Between a robot's deck and its lifting lid there is an open gap. Close it with a fixed cover that the lid slides over. The datum is the deck's top at the robot's middle, x forwards, y left.

- The lid's rim is 766 x 586 inside. Its lower edge is at z = 116 with the lid up and 46 with it down; the lid's underside then comes down to z = 155, and two cross ribs at x = ±260 to z = 141 above the flanks.
- Electronics fill the space to x = ±365 and y = ±255.
- Laser scanners at x = ±333 look out between z = 0 and 38. The front one sees 135 degrees to each side of straight ahead, the rear one 86 degrees to each side of straight back.
- A charging socket of 32 sits at x = -57, z = 26 on the right. Sensors of 18 sit at x = -260, z = 98 on both flanks; the lowered lid covers them, and the robot then turns only at docking speed.
- An inner wall is riveted on at x = 4, z = 9 and 28, with 4 mm rivets.
- Four tabs are screwed to the deck and hold the cover: two are welded inside its flanks at x = -200, two sit on the inner wall.

Sixty a year, indoors.

The cover carries little but itself, so it is a ring of 2 mm aluminium sheet: laser-cut flat with all its openings, rolled at four corners and closed by one weld at the rear.

It measures 750 x 570 with corners of 85, which leaves 8 mm to the lid's rim. It is 135 high. Raised, the rim still overlaps it by 19 mm, so no gap opens; lowered, the lid's ribs stay 6 mm above it.

The front slot is 38 high and starts at x = 22. The scanner's last ray meets the flank near x = 48, so the edge is out of its view. The rear slot runs across the back and 45 degrees round each corner, which is where a ray at 86 degrees passes. The lowered rim stops 8 mm above both slots.

Socket and sensors have 0.4 mm of play in their holes.

CAD program (OpenSCAD, mm):

```openscad
// Waist.

$fn = 360;

eps = 0.01;
SEAM = 0.2;  // weld gap of a rolled ring

LENGTH = 780;
WIDTH = 600;
CORNER = 100;
DECK_TOP = 200;
WAIST_IN = 15;
WAIST_T = 2;
WAIST_TOP = 335;
WAIST_L = LENGTH - 2 * WAIST_IN;
WAIST_W = WIDTH - 2 * WAIST_IN;
WAIST_R = CORNER - WAIST_IN;
SLOT_X = 22;
SLOT_H = 38;
REAR_SLOT_TURN = 45;  // degrees round each corner
EAR_RIVET_X = 4;
EAR_RIVET_Z = [9, 28];
RIVET_HOLE = 4.3;
SOCKET_AT = [-57, 226];
SOCKET_D = 32;
FLANK_AT = [-260, 298];
FLANK_D = 18;

module rounded_rectangle(length, width, radius) {
    offset(r = radius)
        square([length - 2 * radius, width - 2 * radius], center = true);
}

// The plan of a rolled band, with its seam in the middle of the rear.
module ring(length, width, radius, t, seam = SEAM) {
    difference() {
        rounded_rectangle(length, width, radius);
        rounded_rectangle(length - 2 * t, width - 2 * t, radius - t);
        translate([-length / 2, 0])
            square([4 * t, seam], center = true);
    }
}

// Holes at [x, z] points, from y towards -y.
module holes(points, d, depth, y) {
    for (p = points)
        translate([p[0], y, p[1]])
            rotate([90, 0, 0])
                cylinder(d = d, h = depth);
}

WAIST_INNER = WAIST_W / 2 - WAIST_T;
REAR_CORNER = [WAIST_R - WAIST_L / 2, WAIST_W / 2 - WAIST_R];
REAR_SLOT_WAY = [-cos(REAR_SLOT_TURN), sin(REAR_SLOT_TURN)];

edge = REAR_CORNER + REAR_SLOT_WAY * 2 * WAIST_R;
rear_slot = [
    edge,
    REAR_CORNER,
    [REAR_CORNER[0], -REAR_CORNER[1]],
    [edge[0], -edge[1]]
];

difference() {
    linear_extrude(WAIST_TOP - DECK_TOP)
        ring(WAIST_L, WAIST_W, WAIST_R, WAIST_T);

    // the scanner looks out here
    translate([SLOT_X, -WIDTH / 2, -eps])
        cube([LENGTH, WIDTH, SLOT_H + eps]);

    // and the rear one here
    translate([0, 0, -eps])
        linear_extrude(SLOT_H + eps)
            polygon(rear_slot);

    holes([for (z = EAR_RIVET_Z) [EAR_RIVET_X, z]], RIVET_HOLE, WIDTH, WIDTH / 2);
    holes([SOCKET_AT - [0, DECK_TOP]], SOCKET_D + 0.4, WAIST_T + 2 * eps, -WAIST_INNER + eps);
    holes([FLANK_AT - [0, DECK_TOP]], FLANK_D + 0.4, WIDTH, WIDTH / 2);
}
```
